This lid keeps a pouch cell inside its case when the pack is handled or dropped. It also has a second task: the pack slides lengthwise into an aircraft, and must not enter upside down.

Datum: the centre of the case's rim, with the plug end forward. The rim measures 22.9 x 37.5 mm with 1.05 mm walls. Three windows, 2.6 mm wide, go through the walls, from 4.88 to 6.3 mm below the rim. Two are in the long sides, 15.8 mm ahead of centre; one is in the middle of the rear wall.

Above the rim the bay leaves 1.1 mm. Beside the case it leaves 0.15 mm on the right. On the left it leaves 0.85 mm, but only from 1.6 mm below the rim upward. The whole pack weighs about 9 g. We build 200,000 a year and do not expect owners to open it.

Both tasks fit in one flat ABS injection moulding, 0.95 mm thick, which leaves 0.15 mm under the roof of the bay.

Along its left edge the lid stands out 0.7 mm beyond the case. The bay has room for that only on the left and only near its top, so an inverted pack stops at the mouth. The other edges are flush with the case, and the top edge is bevelled 0.3 mm to lead in.

Three hooks hold it, 2.4 mm wide and about 1.1 mm thick, with ledges 5 mm down and barbs of 0.45 mm that snap into the case's windows. Going in, each bends about 0.4 mm and strains 1.5 x 1.12 x 0.4 / 5² = 2.7%, which ABS stands for a single closing. The ledges are square to the pull, so the lid does not cam open when the pack is dropped.

CAD program (FreeCAD, mm):

```python
"""Battery lid."""

import math
import FreeCAD as App
import Part
from FreeCAD import Vector

WALL = 0.95
DRAFT = 1
PLAY = 0.1
LEAD_IN = 0.3
HOOK_T = 1.12
HOOK_BARB = 0.4
HOOK_TIP = 1.3
CELL_W = 20.5
CELL_PLAY = 0.15
PACK_WALL = 1.05
LID_T = WALL
PACK_L = 37.5
PACK_W = CELL_W + 2 * (CELL_PLAY + PACK_WALL)
KEY_W = 0.7    # the lid stands out along one side, so that the pack enters one way only
LID_HOOK_Y, LID_HOOK_W, LID_HOOK_L = -15.8, 2.4, 5


def slope(height, angle=DRAFT):
    return height * math.tan(math.radians(angle))


def oblong(x0, x1, y0, y1, z, radius=0):
    if not radius:
        return Part.makePolygon([Vector(x0, y0, z), Vector(x1, y0, z), Vector(x1, y1, z), Vector(x0, y1, z), Vector(x0, y0, z)])
    r = radius
    lines = [
        Part.makeLine(Vector(x0 + r, y0, z), Vector(x1 - r, y0, z)),
        Part.makeLine(Vector(x1, y0 + r, z), Vector(x1, y1 - r, z)),
        Part.makeLine(Vector(x1 - r, y1, z), Vector(x0 + r, y1, z)),
        Part.makeLine(Vector(x0, y1 - r, z), Vector(x0, y0 + r, z)),
    ]
    up = Vector(0, 0, 1)
    arcs = [
        Part.makeCircle(r, Vector(x1 - r, y0 + r, z), up, 270, 360),
        Part.makeCircle(r, Vector(x1 - r, y1 - r, z), up, 0, 90),
        Part.makeCircle(r, Vector(x0 + r, y1 - r, z), up, 90, 180),
        Part.makeCircle(r, Vector(x0 + r, y0 + r, z), up, 180, 270),
    ]
    return Part.Wire([edge for pair in zip(lines, arcs) for edge in pair])


def drafted(x0, x1, y0, y1, z0, z1, angle=DRAFT, radius=0):
    """A prism from a plan at z0 that narrows on its way to z1."""
    inset = slope(abs(z1 - z0), angle)
    start = oblong(x0, x1, y0, y1, z0, radius)
    end = oblong(x0 + inset, x1 - inset, y0 + inset, y1 - inset, z1, radius - inset if radius else 0)
    return Part.makeLoft([start, end], True, True)


def slab(profile, half):
    """A profile drawn out to both sides of its plane."""
    points = [Vector(x, -half, z) for x, z in profile]
    return Part.Face(Part.makePolygon(points + points[:1])).extrude(Vector(0, 2 * half, 0))


def lid_hook_places():
    """The lid's three hooks, with x pointing the way of the barb."""
    side, rear = PACK_W / 2 - PACK_WALL - PLAY, PACK_L / 2 - PACK_WALL - PLAY
    up = Vector(0, 0, 1)
    return [
        App.Placement(Vector(side, LID_HOOK_Y, 0), App.Rotation(up, 0)),
        App.Placement(Vector(-side, LID_HOOK_Y, 0), App.Rotation(up, 180)),
        App.Placement(Vector(0, rear, 0), App.Rotation(up, 90)),
    ]


tip, barb = -LID_HOOK_L - HOOK_TIP, HOOK_BARB + 0.05
lid = drafted(-PACK_W / 2, PACK_W / 2 + KEY_W, -PACK_L / 2, PACK_L / 2, 0, LID_T, radius=1.2)
lid = lid.makeChamfer(LEAD_IN, [e for e in lid.Edges if e.CenterOfMass.z > LID_T - 0.01])

# Three hooks
profile = [(-HOOK_T - 0.3, 0), (-HOOK_T, -0.3), (-HOOK_T + 0.07, tip), (-0.3, tip), (barb, -LID_HOOK_L - 0.25), (barb, -LID_HOOK_L), (0, -LID_HOOK_L), (0, 0)]
hook = slab(profile, 2).common(drafted(-3, 3, -LID_HOOK_W / 2, LID_HOOK_W / 2, 0, tip, 0.6))
lid = lid.fuse([hook.transformed(place.toMatrix()) for place in lid_hook_places()]).removeSplitter()

result = lid
Part.show(result)
```
